Five of these studs sit in the speed switch of a hand mixer, and each feeds one tap of the motor's winding.

- Plate: glass-filled plastic, 2.5 mm thick. Each hole is 2.2 mm across, with a counterbore 3.4 mm across and 0.7 mm deep on the contact side.
- Spacing: 6.5 mm between neighbouring studs, along the path of the wiper.
- Wiper: a bronze dome of 2 mm radius, pressed on with about 1 N. It slides from stud to stud in both directions, must rise onto each without catching, and must never touch two at once.
- The stud has to stand 0.3 mm above the plate.
- Behind the plate a thin stranded lead is hooked on by hand, then soldered.
- Current about 0.55 A at 230 V; the stud must stay tight when soldered.
- Needed: 1,000,000 a year.

A million small round parts a year call for cold heading from wire, and brass heads, conducts and solders well.

The head is 3.2 mm across and 1 mm thick, so in its counterbore it stands 0.3 mm proud. That raised part is bevelled down to a flat of 1.8 mm, and the dome climbs a slope instead of an edge. Neighbouring heads lie 3.3 mm apart. At the height of the studs the dome is only 2.1 mm wide, so it has left one before it meets the next.

The 2 mm shank goes through the plate and is staked behind it to a collar 3 mm across, which clamps the plastic against the head.

Another 0.7 mm further on, a neck of 1.6 mm is rolled into the shank. The lead hooks round it and can't slip off while it is soldered.

The part in CadQuery (millimetres):

```python
"""Contact stud."""

import cadquery as cq

PLATE_T = 2.5
STUD_HEAD = 3.2
STUD_HEAD_H = 1
STUD_FLAT = 1.8
STUD_PROUD = 0.3
STUD_D = 2
STUD_L = 5.6
STUD_NECK, STUD_NECK_Z = 1.6, (-4.8, -3.9)  # the lead is hooked round the neck, then soldered

r, head, neck = STUD_D / 2, STUD_HEAD / 2, STUD_NECK / 2
low, high = STUD_NECK_Z
plate_back = -STUD_PROUD - PLATE_T

stud = (
    cq.Workplane("XZ")
    .polyline([
        (0, -STUD_L),
        (r - 0.2, -STUD_L),
        (r, 0.3 - STUD_L),
        (r, low),
        (neck, low),
        (neck, high),
        (r, high),
        # collar staked behind the plate
        (r, plate_back - 0.4),
        (r + 0.2, plate_back - 0.4),
        (r + 0.5, plate_back),
        (r, plate_back),
        (r, -STUD_HEAD_H),
        (head, -STUD_HEAD_H),
        (head, -STUD_PROUD),
        (STUD_FLAT / 2, 0),
        (0, 0),
    ])
    .close()
    .revolve(360, (0, 0, 0), (0, 1, 0))
)

result = stud
```
